This part leads laser light and cutting gas from a cutting head to a screwed nozzle tip. It must shift sideways so that the tip can be centred on the beam.

- Datum: the floor of a socket in the head, 40 mm across and 8 mm deep. A face seal on the floor is 28 mm across.
- Three M4 set screws, 120° apart and 3.5 mm from the datum, point inward. They must move the part 1 mm any way, and also hold it up against the seal.
- Gas pressure is 3 bar.
- The beam is at most 16 mm wide 42 mm before the datum, and comes to a point 85 mm past it.
- The tip has an M10 × 1 stud that starts at 48 mm and a shoulder at 66 mm. It moves 3 mm in or 4 mm out. A 4 mm nut locks it.
- To reach into parts, the outside narrows from at most 60 mm at the socket to 22 mm at the nut.
- 60 a year.

The set screws have to do two jobs, so the neck is a dovetail. It is 38 mm across at the datum, which leaves 1 mm all round, and narrows at 15° to about 35 mm. Screws pressed on that slope centre the cone and draw it up to the seal. The gas pushes it out with 0.3 × π/4 × 28² = 185 N, and the wider end can't pass the screws.

Below the socket a shoulder 42 mm across stands 0.5 mm clear of the head, so the neck can pull up fully. The outside then tapers to 18 mm.

The end lies at 59 mm: the tip's shoulder at 66, less 3 mm of travel and the 4 mm nut. The M10 × 1 thread is 16 mm deep, enough for the stud at its innermost setting.

The bore steps from 20 to 14 to 9 mm, always wider than the beam. All of it is round, so I turn it from 6061 and anodise it.

The model, in FreeCAD:

```python
"""Nozzle cone. The datum, the socket's floor, lies at z = 322, and z runs toward the tip."""

import math
import FreeCAD as App
import Part
from FreeCAD import Vector

CONE_ROOT = 333
CONE_END = 381
TIP_THREAD = 10
CENTRING_SOCKET = (40, 322)
CENTRING_END = 330
CENTRING_PLAY = 1
DOVETAIL = 15
TIP_STUD = (370, 388)  # the tip screws 3 mm in or 4 mm out to set the focus, and a nut locks it

NECK_R = CENTRING_SOCKET[0] / 2 - CENTRING_PLAY


def turned(section):
    """A solid of revolution about z from its (radius, z) corners."""
    points = [Vector(r, 0, z) for r, z in section]
    face = Part.Face(Part.makePolygon(points + [points[0]]))
    return face.revolve(Vector(0, 0, 0), Vector(0, 0, 1), 360)


start, under = CENTRING_SOCKET[1], CENTRING_END + 0.5
waist = NECK_R - (under - start - 3) * math.tan(math.radians(DOVETAIL))
edge = 0.3
lead = 0.5

outside = [
    (NECK_R - edge, start),
    (NECK_R, start + edge),
    (NECK_R, start + 1),
    (waist, under - 2),
    (waist, under),
    (21 - edge, under),
    (21, under + edge),
    (21, CONE_ROOT),
    (9, CONE_END),
]
bore = [
    (TIP_THREAD / 2, CONE_END),
    (TIP_THREAD / 2, TIP_STUD[0] - 5),
    ((TIP_THREAD - 1) / 2, TIP_STUD[0] - 5),
    ((TIP_THREAD - 1) / 2, CONE_END - 26),
    (7, CONE_END - 26),
    (7, CONE_ROOT),
    (10, CONE_ROOT),
    (10, start + lead),
    (10 + lead, start),
]
cone = turned(outside + bore)

result = cone
Part.show(result)
```
